- Guide bar in the end stop of a robot's turning base. A steel block slides along it until it meets a rubber buffer at either end.
- Datum: mid-length. Two upright cheeks, each 30 mm thick, have their inner faces at ±161 mm. They are bored to suit, and each has an M10 set screw.
- The block is 60 mm long, slides ±86 mm in grease, and can be bored up to 50 mm.
- The buffers are 45 mm long and bored to suit.
- Load: the arm pushes the block lengthwise with 33 kN, 51 mm above the bar's axis. The buffer takes the push; the bar takes the tilting.
- Once in a rare overload the push reaches 145 kN.
- Needed: 200 a year.

Tilting is what loads this bar: 33 kN × 51 mm = 1,680 N m, put in by the block near one cheek. Between supports 352 mm apart the bar sees at most 1,680 × 262 / 352 = 1,250 N m. At 45 mm diameter that is 140 MPa, and the block keeps more wall than at its 50 mm limit.

The block must still slide after years of standing in one place, so the surface should be hard and smooth. Hardened and ground shaft is sold that way. It needs sawing to 382 mm, flush with the outer faces of both cheeks, and a chamfer on each end. The buffers are bored 44 mm to grip the bar, so a square 45 mm end would catch on them by 0.5 mm all round. Both ends have a ground chamfer of 1.5 mm × 45°, which brings them down to 42 mm, so they enter the buffers with 1 mm to spare all round. There are no grooves or threads to cut through the hard skin, because the set screws in the cheeks hold it.

The rare overload raises the stress to about 615 MPa. The core may yield then, so the bar is checked for straightness afterwards and replaced if bent.

The part in build123d (millimetres):

```python
"""Stop pin."""

from build123d import *

STOP_PIN_D = 45
STOP_PIN_CHAMFER = 1.5  # ground on both ends, to lead the pin into the buffers, which are bored 44
STOP_TRAVEL = 86
STOP_BLOCK_L = 60
STOP_BUFFER_L = 45
STOP_CHEEK_T = 30


def oblong(x0, x1, y0, y1, r=0):
    return [(x0, y0, r), (x1, y0, r), (x1, y1, r), (x0, y1, r)]


def outline(points, edge=0):
    """A sketch through (x, y) or (x, y, corner radius); edge breaks the square outside corners off the y axis."""
    flat = [Vector(p[0], p[1]) for p in points]
    sense = sum(a.cross(b).Z for a, b in zip(flat, flat[1:] + flat[:1]))
    with BuildSketch(mode=Mode.PRIVATE) as sketch:
        Polygon(*(flat if sense > 0 else flat[::-1]), align=None)
        for k, point in enumerate(points):
            before, after = flat[k] - flat[k - 1], flat[(k + 1) % len(flat)] - flat[k]
            if len(point) > 2 and point[2]:
                fillet(sketch.vertices().sort_by_distance(flat[k])[0], point[2])
            elif edge and point[0] and abs(before.dot(after)) < 1e-6 and before.cross(after).Z * sense > 0:
                chamfer(sketch.vertices().sort_by_distance(flat[k])[0], edge)
    return sketch.sketch


def turned(profile, at=Location(), edge=0, mode=Mode.ADD):
    """Revolves (radius, z) points about the z axis of a frame."""
    revolve(at * Location(Plane.XZ) * outline(profile, edge), Axis.Z.located(at), mode=mode)


STOP_CHEEK_Y = STOP_TRAVEL + STOP_BLOCK_L / 2 + STOP_BUFFER_L
STOP_END = STOP_CHEEK_Y + STOP_CHEEK_T
profile = oblong(0, STOP_PIN_D / 2, -STOP_END, STOP_END)

with BuildPart() as piece:
    turned(profile, edge=STOP_PIN_CHAMFER)

result = piece.part
```
